If the main turning axis of our plate-handling robot overruns, a finger pushes a sliding steel stop along a 45 mm bar towards the end wall of an iron cradle. I need the piece between stop and wall that gives way and takes the energy, one on each side of the stop. It is used once and then renewed with the stop.

Take the bar's axis as datum. The stop is 70 mm wide, 40 mm thick along the bar, and reaches 40 mm below the axis, where the cradle's floor begins. With the stop in the middle, each of its faces is 152 mm from the wall, and it must slide 52 mm either way before anything is loaded. Absorb at least 7 kJ, and never push on the wall with more than 200 kN. Oil and scale dust get in. 200 a year.

Free travel of 52 mm out of 152 mm leaves 100 mm for the piece, and the bar runs through its middle. A round tube that folds along its length suits both, and it pushes evenly all round the bar.

The tube is 60 mm across with a 3 mm wall. Its 54 mm bore clears the bar by 4.5 mm all round, and it stays inside the stop's 70 mm width, which leaves room for a weld. The section is π × 57 × 3 = 537 mm². At a yield of 235 MPa folding starts near 126 kN; even tube that yields at 320 MPa starts at 172 kN, under the wall's limit. I expect about 110 kN on average over 71 mm of folding, which is 7.8 kJ. That needs a crush test.

Soft S235 precision tube folds without tearing. It is sawn square, welded to the stop and painted.

CAD program (CadQuery, mm):

```python
"""Crush tube."""

import cadquery as cq

CRUSH_TUBE = (60, 3, 100)


def make_crush_tube():
    d, wall, length = CRUSH_TUBE
    return cq.Workplane("XY").circle(d / 2).circle(d / 2 - wall).extrude(length)


result = make_crush_tube()
```
